Design the frame that ties a drone's hollow foam fin to its tail boom. The datum is the upper face of the boom's 0.6 mm deck, on the centreline. At this station the boom is 37 mm wide inside and 45 mm deep, with a 3 mm square strip along each corner. Above the deck lies a 5 mm tailplane, and on that stands the fin, split down its middle. Here the fin is 29 mm thick at its root and 21 mm at 80 mm up. A side gust puts about 7 N on it, 76 mm above the deck. A servo lead runs forward through the boom. The part sits far behind the balance point, so grams count; 20 a year.

A fin that is only glued to the tailplane would lean on foam. I let the frame itself grow upward as a post, so one piece of 2 mm laser-cut plywood joins boom and fin without a joint between them.

The post is 14 mm wide and rises 77 mm above the deck's top. The side load bends it across its width: 7 x 76 = 532 N mm over 65 mm3 is 8 MPa, even if the fin's glued root helps with nothing. At the post's top, about 3.5 mm of foam is left on each side.

Inside the boom a window leaves a 6 mm rim, which saves weight and passes the lead. The corners are notched 3.3 mm for the strips, and a 12 mm tab on each side locates the frame in the boom's walls.

The model, in build123d:

```python
"""Fin former. It rises through deck and tailplane as the fin's post.

It is drawn lying flat: x to the right, y up from the deck's upper face, and the thickness aft along z.
In FORMERS and the functions of y, y is instead the station along the aircraft, forward from the wing's leading edge.
"""

import math
from build123d import *

GLUE = 0.1  # bond line
AILERON_Y = -150
PLY = 0.6
HALF_WIDTH = 42
SHOULDER_Y = 103
WAIST_Y = -215
TAIL_Y = -872
NOSE_TAPER, TAIL_TAPER = 4.5, 2.3  # degrees a side
BELLY_Z = -100
ROOF_Z = 15
CHIN_RISE = 7
TAIL_RISE = 5.4
ROOF_FALL = 13
CABIN_Y = 0.3
FORMERS = {"firewall": (228, 5), "nose": (190, 2), "tray": (107.5, 3), "cabin": (CABIN_Y + 3, 3), "bolt": (AILERON_Y, 3),
           "waist": (-222, 2), "servo front": (-464, 2), "servo rear": (-530, 2), "fin": (-784, 2),
           "tail": (TAIL_Y + 2, 2)}  # front face and thickness
FORMER_RIM = 6
TAB = 12
LONGERON = 3
KEEL_Y = (98, -210)
TRAY_Z = -65
POST_W = 14
POST_TOP = 77


def tan(degrees):
    return math.tan(math.radians(degrees))


def polygon(corners, radius=0):
    face = Face(Wire.make_polygon([tuple(corner) for corner in corners]))
    return face.fillet_2d(radius, face.vertices()) if radius else face


def between(x0, x1, y0, y1, radius=0):
    """A rectangle by its four sides."""
    return polygon([(x0, y0), (x1, y0), (x1, y1), (x0, y1)], radius)


def plate(outline, thickness):
    with BuildPart() as piece:
        with BuildSketch():
            add(outline)
        extrude(amount=thickness)
    return piece.part


def half_width(y):
    return HALF_WIDTH - max(y - SHOULDER_Y, 0) * tan(NOSE_TAPER) - max(WAIST_Y - y, 0) * tan(TAIL_TAPER)


def belly_z(y):
    return BELLY_Z + max(y - SHOULDER_Y, 0) * tan(CHIN_RISE) + max(WAIST_Y - y, 0) * tan(TAIL_RISE)


def roof_z(y):
    return ROOF_Z - max(y - SHOULDER_Y, 0) * tan(ROOF_FALL) if y > 0 else 0


def former_room(name):
    """Half width, bottom and top inside the skins."""
    y, t = FORMERS[name]
    x = min(half_width(y), half_width(y - t)) - PLY
    bottom = max(belly_z(y), belly_z(y - t)) + PLY
    roof = min(roof_z(y), roof_z(y - t)) - PLY
    return x, bottom, {"tray": TRAY_Z, "nose": roof - LONGERON - 0.5}.get(name, roof)


def former_tabs(name):
    _, bottom, top = former_room(name)
    return [bottom + (top - bottom) * share for share in ((0.25, 0.75) if top - bottom > 5 * TAB else (0.5,))]


def former_outline(name, window=True):
    y, _ = FORMERS[name]
    x, bottom, top = former_room(name)
    notch = LONGERON + 3 * GLUE
    with BuildSketch() as outline:
        add(between(-x, x, bottom, top))
        if name != "tail":
            with Locations([(0, z) for z in former_tabs(name)]):
                Rectangle(2 * (x + PLY), TAB)
        if window:
            add(between(FORMER_RIM - x, x - FORMER_RIM, bottom + FORMER_RIM, top - FORMER_RIM, 8), mode=Mode.SUBTRACT)
        corners = [bottom] if KEEL_Y[1] < y < KEEL_Y[0] else [bottom, top] if y < WAIST_Y and name != "tail" else []
        for z in corners:
            with Locations((x, z), (-x, z)):
                Rectangle(2 * notch, 2 * notch, mode=Mode.SUBTRACT)
    return outline.sketch


with BuildSketch() as outline:
    add(former_outline("fin"))
    add(between(-POST_W / 2, POST_W / 2, -2 * PLY, POST_TOP))

result = plate(outline.sketch, FORMERS["fin"][1])
```
